- Carries three pallet lanes across a palletizing cell. At the front two beams are welded side by side: the rear one carries the lanes, the front one a belt axis, and the floor brackets hold the pair by its front face. One design for all positions; 160 a year.
- Datum: the outermost lane screw on the left, measured along the beam. The lanes' feet lie 200 mm above the floor.
- Lane screws, M8 from above: 0, 966, 1385, 2351, 2770 and 3736 mm.
- Belt axis, M8 from above: pairs at 831 and 3041 mm, the two screws 26 mm before and 2 mm behind the beam's middle line.
- Floor brackets on the front face: at 113, 1258, 3038 and 3623 mm, each with two M10 screws 90 mm apart, 70 mm below the top.
- Cable trays on the rear face, M6: −7, 673, 1633, 1695, 2375 and 3335 mm, 89 mm below the top.
- Load: a 400 kg pallet on an outer lane, about 2 kN at each of its two rails.
- Dry hall.

The beam must offer flat faces on top, front and rear, so I take a rectangular hollow section, 80 × 140 × 4 mm in S235, sawn to 3820 mm. That leaves 42 mm beyond the outermost screws.

Strength is no issue. The worst rail stands 268 mm from a bracket in a 1780 mm span: 2 kN × 0.268 × 1.512 / 1.78 = 455 N m, or about 7 MPa. The height leaves 60 mm free above the floor.

The 4 mm wall gives an M8 about three turns, enough for lanes that mostly press down, so lane, axis and tray holes are tapped straight into it. The bracket screws hold the beam up, so their eight holes are 13 mm, for M10 rivet nuts. Every beam gets every hole: a few spare threads cost less than keeping several versions apart. Drilling and tapping come before welding and powder coating.

CAD program (build123d, mm):

```python
"""Cross beam, drawn along Z from its left end; the datum screw is at z = 42. +X is the rear and +Y is up."""

from collections import namedtuple
from build123d import *

TO_MINUS_X = Rot(0, -90, 0)
TO_MINUS_Y = Rot(90, 0, 0)


def corners(dx, dy, z=0):
    return [Pos(sx * dx / 2, sy * dy / 2, z) for sx in (-1, 1) for sy in (-1, 1)]


def within(frame, places, turn=Location()):
    return [frame * at * turn for at in places]


def aimed(at, z, x):
    """A frame at a point with its Z along z, and its X as near to x as can be."""
    z, x = Vector(z).normalized(), Vector(x)
    return Location(Plane(at, x_dir=x - z * x.dot(z), z_dir=z))


def cut(tool, *places):
    add([at * tool for at in places] or tool, mode=Mode.SUBTRACT)


def turned(*profile):
    """A half section of (radius, z), revolved about Z."""
    with BuildPart() as part:
        with BuildSketch(Plane.XZ):
            Polygon(*profile, align=None)
        revolve(axis=Axis.Z)
    return part.part


def stepped(z0, *steps, bore=0):
    """A round body from z0 through steps of (diameter, z where it ends)."""
    starts = [z0, *(z for _, z in steps)]
    outside = [point for (d, z), start in zip(steps, starts) for point in ((d / 2, start), (d / 2, z))]
    return turned((bore / 2, z0), *outside, (bore / 2, starts[-1]))


def disc(d, z0, z1, bore=0):
    return stepped(z0, (d, z1), bore=bore)


def drilled(d, depth, above=0):
    return disc(d, -depth, above)


def box_tube(w, h, wall, length):
    """EN 10219 hollow section, along Z from 0."""
    with BuildPart() as tube:
        with BuildSketch():
            RectangleRounded(w, h, 2 * wall)
            RectangleRounded(w - 2 * wall, h - 2 * wall, wall, mode=Mode.SUBTRACT)
        extrude(amount=length)
    return tube.part


RIVET_NUT = (13, 20)
PULLEY_X = 150
STAND_YS = (0, 680, 1640)
RUNG = 40
ACROSS = aimed((0, 0, 0), (1, 0, 0), (0, 1, 0))  # for pieces drawn as (y, height)
CABLE_TRAY_T = 2
CABLE_TRAY_SPAN = (-30, 1670)
CABLE_TRAY_BOLTS = [Pos(-CABLE_TRAY_T, y, 46) * TO_MINUS_X for y in STAND_YS]
BeltAxis = namedtuple("BeltAxis", "stroke length drive height sled bolts slots", defaults=[[]])  # the screws in round holes, and those in slots
LANE_XS = [-500 + k * 1385 for k in (-1, 0, 1)]
LANE_GAP = 890
LANE_FOOT = 200
LANE_OUT = 38
BEAM, BEAM_X, BEAM_YS, BRACKET_XS = (80, 140, 4), (-2410, 1410), (3100, 4370, 5620), (-2255, -1110, 670, 1255)
BRACKET_T = 6
BRACKET_SLOTS = [Pos(x, -BRACKET_T, LANE_FOOT - BEAM[1] / 2) * TO_MINUS_Y * Rot(0, 0, 90) for x in (-45, 45)]  # the lanes are levelled in them
BEAM_TRAYS, FLOOR_TRAYS = ([first * Pos(0, k * (CABLE_TRAY_SPAN[1] - CABLE_TRAY_SPAN[0] + 2)) for k in range(2)] for first in (Pos(-2375, BEAM[0] / 2, 65) * Rot(0, 0, -90), Pos(1080, 2280)))
PALLET = (800, 1000, 144)  # DIN 15146-1
TRANSFER_BOLTS = within(Pos(-1033, 0), corners(2210, 28))  # the foot by the drive head locates the axis; the far foot is slotted along it
TRANSFER_AXIS = BeltAxis(LANE_XS[2] - LANE_XS[0] - PALLET[0] - RUNG, 2120, Pos(-1500, PULLEY_X) * Rot(0, 0, 90) * Rot(-90, 0, 0), 60, 62, TRANSFER_BOLTS[:2], TRANSFER_BOLTS[2:])
TRANSFER_AT = Pos(LANE_XS[0] + (PALLET[0] + RUNG) / 2, BEAM_YS[0] - BEAM[0] - 12, LANE_FOOT + TRANSFER_AXIS.height) * Rot(0, 0, 180)


def beam_frame(y):
    return Pos(BEAM_X[0], y, LANE_FOOT - BEAM[1] / 2) * ACROSS


front = BEAM_YS[0] - BEAM[0]
threads = [Pos(x + side * (LANE_GAP / 2 + LANE_OUT), front, LANE_FOOT) for x in LANE_XS for side in (-1, 1)]
threads += within(TRANSFER_AT, TRANSFER_BOLTS, Pos(0, 0, -TRANSFER_AXIS.height))
with BuildPart() as beam:
    add(box_tube(*BEAM, BEAM_X[1] - BEAM_X[0]))
    cut(drilled(8, 2 * BEAM[2]), *within(beam_frame(front).inverse(), threads))
    cut(drilled(RIVET_NUT[0], BRACKET_T + RIVET_NUT[1]), *(beam_frame(BEAM[0] / 2).inverse() * Pos(x, 0) * at for x in BRACKET_XS for at in BRACKET_SLOTS))
    cut(drilled(6, 2 * BEAM[2]), *(beam_frame(0).inverse() * tray * at for tray in BEAM_TRAYS for at in CABLE_TRAY_BOLTS))

result = beam.part
```
